Inside a pipette's grip, this part ties motor, slider and removable lower end together. Millimetres, measured down from the motor's mounting face.

Motor: 20 can, ears drilled 25 apart for 2.2 screws.

Slider: up to 12.4 across and 22.4 long, with two opposite grooves, 2.5 wide and 8.4 between floors. It runs from the motor to 44.4 and must not turn under 4 N mm.

Lower end: M12 x 1 male thread, 7 long, on a 12.3 neck. Its end face, 8 to 11.2 across, stops at 46 and pushes up with 50 N. A 6 mm magnet passes through.

Handle: ribs above 0 and below 2.5; screw bosses at x ±10.6, depths 12 and 31, just in front of the axis.

Ejector: a 2.5 rod runs 12.6 in front of the axis, from about 27 down only 9.7; a moving cap, bore 17, surrounds everything below 52.5 and closes at 60.9.

10,000 a year.

Motor, slider and lower end must share one axis, so a single tube holds all three. It is moulded in PBT with 30% glass, which is stiff and gives a sound thread.

A web 1.6 mm thick crosses the tube, with a 6.8 mm hole for the magnet. The slider stops on its upper side, and the lower end seats on its underside, at 50 N / 48 mm² = 1.0 MPa. Below the thread the bore continues at 12.5 mm and steadies the neck.

Two rails, 2.2 mm wide, run in the slider's grooves. They end 16 mm below the motor, and the slider still has 6.4 mm on them at the top of its stroke.

The 25.6 mm flange is 2.5 mm thick to lie between the handle's ribs, and is notched for the ejector rod. Four lugs on it centre the motor's can. Two fins below the flange take screws 19 mm apart in height, so the drive can't rock in the handle.

CAD program (CadQuery, mm):

```python
"""Chassis. The solid has z = 0 on the motor's mounting face, z upward and -y to the front.

Heights such as MOTOR_Z count up from the end of the pipette's tip, 215 mm below that face.
"""

import math
import cadquery as cq

PILOT = 1.7
CLEAR = 2.4
BOSS = 4.6
PILOT_L = 6.6
ROD_D = 2.5
ROD_HIGH_Y = -12.6
HOUSING_TOP = 169
THREAD = 12
THREAD_L = 7
CHASSIS_Z, WEB, FLANGE_T, RAIL_W = 157, 1.6, 2.5, 2.2
MOTOR_Z = 215
MOTOR_D = 20
MOTOR_HOLES = 12.5
FIN_Z, FIN_T, FIN_DRAFT = 181, 1.5, 0.55  # two fins, by which the chassis is screwed to the front shell
FIN_SCREWS = [(10.6 * side, z) for z in (184, 203) for side in (-1, 1)]
ROD_PASS = ROD_D + 0.8


def cone(x, depth, d, draft):
    """A boss or hole of diameter d at its start, widening toward its end at z = 0."""
    end = d / 2 + depth * math.tan(math.radians(draft))
    return cq.Workplane(obj=cq.Solid.makeCone(d / 2, end, depth, cq.Vector(x, 0, -depth)))


def pad(origin, width, height, depth, draft):
    """A rectangular block that stands on a plane and widens away from it."""
    grow = depth * math.tan(math.radians(draft))
    return (
        cq.Workplane("XY", origin=origin)
        .rect(width, height)
        .workplane(offset=depth)
        .rect(width + 2 * grow, height + 2 * grow)
        .loft(ruled=True)
    )


web, flange, r = HOUSING_TOP + WEB, MOTOR_Z - FLANGE_T, THREAD / 2
points = [
    (r + 0.5, CHASSIS_Z),
    (7.8, CHASSIS_Z),
    (8.35, flange),
    (12.8, flange),
    (12.85, MOTOR_Z),
    (6.8, MOTOR_Z),
    (6.35, web),
    (3.4, web),
    (3.4, HOUSING_TOP),
    (r, HOUSING_TOP),
    (r, HOUSING_TOP - THREAD_L),
    (r + 0.2, HOUSING_TOP - THREAD_L - 0.3),
    (r + 0.25, CHASSIS_Z + 0.5),
]
section = (
    cq.Sketch()
    .polygon(points + points[:1])
    .vertices(cq.NearestToPointSelector((8.35, flange, 0)))
    .fillet(0.4)
    .reset()
    .vertices(cq.NearestToPointSelector((6.35, web, 0)))
    .fillet(0.4)
    .reset()
)
chassis = (
    cq.Workplane("XZ", origin=(0, 0, -MOTOR_Z))
    .placeSketch(section)
    .revolve(360, (0, 0, 0), (0, 1, 0))
)

for side in (-1, 1):
    chassis = (
        chassis
        .union(pad((0, side * 5.9, web - MOTOR_Z), RAIL_W, 2.4, MOTOR_Z - web - 16, -0.55))
        .union(cone(side * MOTOR_HOLES, 8, BOSS - 0.2, 0.6))
        .union(pad((side * 10.2, 0, FIN_Z - MOTOR_Z), 5.2, FIN_T, flange - FIN_Z, FIN_DRAFT))
        .cut(cone(side * MOTOR_HOLES, PILOT_L, PILOT, 0.5))
    )

fin_holes = (
    cq.Workplane("XZ", origin=(0, 0, -MOTOR_Z))
    .pushPoints(FIN_SCREWS)
    .circle(CLEAR / 2)
    .extrude(2, both=True)
)
chassis = chassis.cut(fin_holes)

for turn in (30, 150, 210, 330):  # lugs that centre the motor by its can
    lug = pad((MOTOR_D / 2 + 0.8, 0, 0), 1.5, 2.5, 1.5, -1)
    chassis = chassis.union(lug.rotate((0, 0, 0), (0, 0, 1), turn))

rod_slot = (
    cq.Workplane("XY", origin=(0, ROD_HIGH_Y - 2, 1))
    .slot2D(4 + ROD_PASS, ROD_PASS, 90)
    .extrude(-4)
)
result = chassis.cut(rod_slot)
```
